Operators stop and reset a robot at a panel high on its side. Design the panel that holds the controls. Datum: centre of the opening, on the cover's inner face.

1. The cover is 3 mm ASA with an opening 100 wide, 140 high, corners R12. No screws may show outside.
2. Four controls for 22 mm holes, in one column, stop button on top. From the top, head diameters are 32, 27, 30 and 25 mm, and heights above the panel 22, 14, 18 and 18. Ring nuts behind are 28 mm across.
3. Only the stop button may stand out more than 8 mm from the cover.
4. Each control reaches 30 mm behind the panel's face; 60 mm is free behind the cover.
5. A hard slap on the stop button: 200 N.
6. Outdoor use, 50 a year.

To keep the lower heads within 8 mm of the cover, the panel is sunk 12 mm below the outside. The reset button and switch then stand out 6 mm, the power button 2 and the stop button 10.

It is a printed nylon tray with 3 mm walls and floor, painted. A flange 7 mm wide is bonded behind the opening, so no screw shows. A push pulls on that bond: 200 N over about 3,370 mm² is 0.06 N/mm² on average. The stop button sits 44 mm above the centre, which about doubles that at the flange's upper edge, to 0.12 N/mm². This is still very little for an adhesive.

The 22.3 mm holes lie 44 and 7 mm above the centre and 24 and 55 below it. That spaces the controls by 37, 31 and 31 mm. The closest heads are 2.5 mm apart, the ring nuts behind 3, and the stop button has the most room.

CAD program (FreeCAD, mm):

```python
"""Button tray. The sunk panel of the controls; its rim, at z = 0, is bonded behind the opening.

The opening's centre lies at x = -66, y = 892, its place on the robot; y is up, and z points out of the cover.
"""

import FreeCAD as App
import Part
from FreeCAD import Vector

WALL = 3
BUTTON_Y, BUTTON_Z, BUTTON_TRAY, BUTTON_SINK = -66, 892, (100, 140), 12
BUTTON_ROWS = (936, 899, 868, 837)
BUTTON_HOLE = 22.3


def slab(u0, u1, v0, v1, r, z0, z1):
    """A rectangular block from z0 to z1, with round upright corners."""
    box = Part.makeBox(u1 - u0, v1 - v0, z1 - z0, Vector(u0, v0, z0))
    upright = [e for e in box.Edges if abs(e.Vertexes[0].Z - e.Vertexes[1].Z) > 0.001]
    return box.makeFillet(r, upright)


def button_opening(by, z0, z1):
    """The opening, grown by the given amount, from z0 to z1."""
    (w, h), y, z = BUTTON_TRAY, BUTTON_Y, BUTTON_Z
    return slab(y - w / 2 - by, y + w / 2 + by, z - h / 2 - by, z + h / 2 + by, 12 + by, z0, z1)


depth = BUTTON_SINK - WALL
tray = button_opening(7, -WALL, 0)
tray = tray.fuse(button_opening(WALL, -depth - WALL, 0)).removeSplitter()
tray = tray.cut(button_opening(0, -depth, 0))
for z in BUTTON_ROWS:
    tray = tray.cut(Part.makeCylinder(BUTTON_HOLE / 2, WALL + 2, Vector(BUTTON_Y, z, -depth - WALL - 1)))

result = tray.removeSplitter()
Part.show(result)
```
